- Job: one half of the shell round a robot's forearm, on the side of the elbow drive's output. It hides the frame and the drive.
- Datum: elbow axis, along x; y to the rear, z down the forearm negative. The halves meet at x = 0.
- The frame's flank lies at x = 38, with M3 threads at y = 10 and 30, z = −78.5.
- The upper arm's sleeve, 78 mm wide, enters between the two halves' outer ends. The elbow bends 131° forward and 15° back.
- Inside: a 62 mm drive about the axis, a 44 mm actuator about y = 20 down to z = −125, and a loose 4 mm lead.
- Below z = −125 the lower forearm turns about y = 20; it is 80 mm across there.
- The other half offers threads for two 2.2 mm screws at (y, z) = (45, −29) and (58.5, −72).
- It bears only handling. Smooth, painted look. 200 a year, shape may change.

The shape is free-form and may change, so it is printed in PA12 powder, sanded and painted, with no mould. The wall is 2 mm.

Two bodies make the form. A smooth sleeve runs down to z = −124, 1 mm short of the turning part and about as wide. Across its top lies a barrel, 76 mm in diameter, whose dished end at x = 49 caps the elbow. Between the caps the barrel is cut away out to x = 40, which clears the 39 mm half width of the upper arm's sleeve. The opening reaches far down the front and only a little down the back, because the elbow bends 131° one way and 15° the other.

Two bosses reach in to the frame's flank, with the M3 heads at the foot of wells. Two deeper wells take the small screws that close the seam down the back. Where the opening would leave a feather edge beside the cap, it is cut off square.

The part in FreeCAD (millimetres):

```python
"""Forearm cover A."""

import math
import FreeCAD as App
import Part
from FreeCAD import Vector

X, Y, Z = Vector(1, 0, 0), Vector(0, 1, 0), Vector(0, 0, 1)
FOREARM = 125
SEAM = 0.3
COVER_WALL = 2
PLATE = 6  # thickness of the link under the housing
ACTUATOR_LONG = 42
ELBOW_FACE = 24
EAR = 7  # a link's thickness on the output of a size C drive
ELBOW_CAP, ELBOW_CAP_HALF, ELBOW_GAP = 76, 49, 40
FOREARM_COVER = [(-124, -41, 41, -21, 61, 2), (-95, -44, 44, -24, 64, 2.2), (-60, -46, 46, -27, 62, 2.5), (-28, -46, 46, -29, 50, 3),
                 (0, -45, 45, -29, 33, 3.6)]
FOREARM_WINDOW = [(-60, -66), (-14, -58, 10), (16, -14, 10), (80, -14), (80, 60), (-60, 60)]
FOREARM_SEAM_SCREWS = [(45, -29), (58.5, -72)]
FOREARM_WELLS = [(22, 25), (12, 5)]  # each well breaks out square: from which x on, and which way in degrees
FOREARM_LAND = [(-20, -33), (-14, -33), (-8.5, -53.5), (-20, -53.5)]  # takes the feather off the window's edge
FOREARM_PLATE, FOREARM_COVER_SCREWS = 9, (10, 30)


def polar(r, degrees):
    return r * math.cos(math.radians(degrees)), r * math.sin(math.radians(degrees))


def outline(corners):
    """A face through corners (y, z), or (y, z, radius) where one is rounded."""
    points, runs = [Vector(0, c[0], c[1]) for c in corners], []
    for k, (p, corner) in enumerate(zip(points, corners)):
        if len(corner) < 3:
            runs.append([p])
            continue
        back, on = (points[k - 1] - p).normalize(), (points[(k + 1) % len(points)] - p).normalize()
        half, r = back.getAngle(on) / 2, corner[2]
        runs.append([p + back * (r / math.tan(half)), p + (back + on).normalize() * (r / math.sin(half) - r), p + on * (r / math.tan(half))])
    edges = []
    for run, following in zip(runs, runs[1:] + runs[:1]):
        if len(run) == 3:
            edges.append(Part.Arc(*run).toShape())
        edges.append(Part.LineSegment(run[-1], following[0]).toShape())
    return Part.Face(Part.Wire(edges))


def lever(a, b, d):
    """Two circles and the tangents between them."""
    a, b = Vector(0, *a), Vector(0, *b)
    along = (b - a).normalize() * (d / 2)
    left = X.cross(along)
    return Part.Face(Part.Wire([Part.Arc(a + left, a - along, a - left).toShape(),
                                Part.LineSegment(a - left, b - left).toShape(),
                                Part.Arc(b - left, b + along, b + left).toShape(),
                                Part.LineSegment(b + left, a + left).toShape()]))


def prism(face, start, end):
    return face.translated(X * start).extrude(X * (end - start))


def turned(profile):
    """A round piece about z, revolved from the profile (r, z), or (r, z, chamfer)."""
    points, out = [Vector(p[0], 0, p[1]) for p in profile], []
    for k, (p, corner) in enumerate(zip(points, profile)):
        if len(corner) > 2:
            out += [p + (q - p).normalize() * corner[2] for q in (points[k - 1], points[(k + 1) % len(points)])]
        else:
            out.append(p)
    return Part.Face(Part.makePolygon(out + [out[0]])).revolve(Vector(0, 0, 0), Z, 360)


def screw_wells(x, points, d=3.4, head=6.6, grip=3, reach=60):
    """In a cover: the head's seat lies on the face, at the foot of a well."""
    tool = turned([(0, reach), (head / 2, reach), (head / 2, 0), (d / 2, 0), (d / 2, -grip - 0.5), (0, -grip - 0.5)])
    turn = App.Rotation(Y, Z, X)
    return [tool.transformed(App.Placement(Vector(x, *p), turn).toMatrix()) for p in points]


def spline(points, start, end):
    """A smooth cubic through points at even parameters, with the given end tangents."""
    last = len(points) - 1
    slopes = [start] + [(points[i + 1] - points[i - 1]) * 0.5 for i in range(1, last)] + [end]
    for _ in range(40):
        for i in range(1, last):
            slopes[i] = ((points[i + 1] - points[i - 1]) * 3 - slopes[i - 1] - slopes[i + 1]) * 0.25
    after = [p + m * (1 / 3) for p, m in zip(points, slopes)]
    before = [p - m * (1 / 3) for p, m in zip(points, slopes)]
    poles = [points[0], after[0], *(after[i] * 2 - before[i + 1] for i in range(1, last)), before[last], points[last]]
    curve = Part.BSplineCurve()
    curve.buildFromPolesMultsKnots(poles, [4] + [1] * (last - 1) + [4], [float(i) for i in range(last + 1)], False, 3)
    return curve.toShape()


def section(z, x0, x1, y0, y1, back, front, mid):
    """The outline at height z, widest at y = mid. back, front: 2 is an ellipse, 3 full, 6 nearly square."""
    x, half, edges = (x0 + x1) / 2, (x1 - x0) / 2, []
    for deep, power in ((y1 - mid, back), (y0 - mid, front)):
        turns = [k * math.pi / 400 for k in range(401)]
        rise = [math.sin(t) ** (2 / power) if 0 < k < 400 else 0 for k, t in enumerate(turns)]
        fine = [(x + half * math.copysign(abs(math.cos(t)) ** (2 / power), math.cos(t)), mid + deep * r) for t, r in zip(turns, rise)]
        run = [0]
        for a, b in zip(fine, fine[1:]):
            run.append(run[-1] + math.hypot(b[0] - a[0], b[1] - a[1]))
        inner = []
        for k in range(1, 12):
            s = run[-1] * k / 12
            i = max(j for j in range(400) if run[j] <= s)
            inner.append([a + (b - a) * (s - run[i]) / (run[i + 1] - run[i]) for a, b in zip(fine[i], fine[i + 1])])
        ways = [Y * math.copysign(run[-1] / 12, way * deep) for way in (1, -1)]
        edges.append(spline([Vector(p[0], p[1], z) for p in (fine[0], *inner, fine[-1])], *ways))
    return Part.Wire(edges)


def even(rows):
    """Rows at even steps, on curves that pass through the given ones and never overshoot them."""
    steps = [math.hypot(b[0] - a[0], max(abs(v - u) for u, v in zip(a[1:5], b[1:5]))) for a, b in zip(rows, rows[1:])]
    rates = [[(v - u) / h for u, v in zip(a, b)] for a, b, h in zip(rows, rows[1:], steps)]
    slopes = [rates[0], *([2 * p * q / (p + q) if p * q > 0 else 0 for p, q in zip(a, b)] for a, b in zip(rates, rates[1:])), rates[-1]]
    out, count = [], max(18, round(sum(steps) / 19))
    for i in range(count):
        s, k = i * sum(steps) / (count - 1), 0
        while k < len(steps) - 1 and s > steps[k]:
            s, k = s - steps[k], k + 1
        t, h = s / steps[k], steps[k]
        out.append([(1 + 2 * t) * (1 - t) ** 2 * a + t * (1 - t) ** 2 * h * p + t * t * (3 - 2 * t) * b + t * t * (t - 1) * h * q
                    for a, b, p, q in zip(rows[k], rows[k + 1], slopes[k], slopes[k + 1])])
    return out


def body(rows, wall=0, ends=(0, 0)):
    """A smooth solid through rows (z, x0, x1, y0, y1, fullness), or the one that lies a wall further in.
    ends: how far its first and last row are drawn in; a room that is open at an end runs 1 past it."""
    full = []
    for k, row in enumerate(rows):
        a, b = rows[max(k - 1, 0)], rows[min(k + 1, len(rows) - 1)]
        shift = ends[0] if k == 0 else -ends[1] if k == len(rows) - 1 else 0
        slopes = [(b[i] - a[i]) / (b[0] - a[0]) for i in range(5)]
        sizes = [row[i] + shift * slopes[i] + wall * math.hypot(1, slopes[i]) * (1 if i % 2 else -1) for i in range(1, 5)]
        full.append((row[0] + shift, *sizes, row[5], row[5], (row[3] + row[4]) / 2))
    return Part.makeLoft([section(*row) for row in even(full)], True, False, False, 8)


def forearm_half():
    seat = ELBOW_FACE + PLATE + 1 + EAR
    points = [(y, ACTUATOR_LONG - FOREARM + FOREARM_PLATE / 2) for y in FOREARM_COVER_SCREWS]

    # A limb's cover with a barrel across its top, whose ends are the dished round caps.
    r, half, wall = ELBOW_CAP / 2, ELBOW_CAP_HALF, COVER_WALL
    across = App.Placement(Vector(0, 0, 0), App.Rotation(Z, -Y, X)).toMatrix()
    barrel = turned([(0, 1 - half), (r - 9, 1 - half), (r - 7, -half), (r, -half, 2), (r, half, 2), (r - 7, half), (r - 9, half - 1),
                     (0, half - 1)]).transformed(across)
    room = turned([(0, 1 + wall - half), (r - wall, 1 + wall - half), (r - wall, half - 1 - wall), (0, half - 1 - wall)]).transformed(across)
    part = body(FOREARM_COVER).cut(prism(outline(FOREARM_LAND), ELBOW_GAP - 4, ELBOW_CAP_HALF))
    part = part.fuse(barrel)
    part = part.cut(body(FOREARM_COVER, wall, (-1, wall)))
    part = part.cut(room)

    part = part.cut(prism(outline(FOREARM_WINDOW), -ELBOW_GAP, ELBOW_GAP))
    part = part.common(Part.makeBox(80 - SEAM / 2, 160, 1000, Vector(SEAM / 2, -80, -500)))

    inside = body(FOREARM_COVER, COVER_WALL / 2)
    for at in points:
        part = part.fuse(inside.common(Part.makeCylinder(9.5 / 2, 60 - seat, Vector(seat, *at), X)))
    for at in FOREARM_SEAM_SCREWS:
        part = part.fuse(inside.common(Part.makeCylinder(7 / 2, 40 - 0.01, Vector(0.01, *at), X)))
    for well in screw_wells(seat + 3, points, head=6.2):
        part = part.cut(well)
    return part


def make_forearm_cover():
    """Two screws close the seam down the forearm's back."""
    part = forearm_half()
    for well in screw_wells(3, FOREARM_SEAM_SCREWS, 2.5, 4.6):
        part = part.cut(well)
    for at, (start, way) in zip(FOREARM_SEAM_SCREWS, FOREARM_WELLS):
        y, z = polar(8, way)
        part = part.cut(prism(lever(at, (at[0] + y, at[1] + z), 4.6), start, 60))
    return part.removeSplitter()


result = make_forearm_cover()
Part.show(result)
```
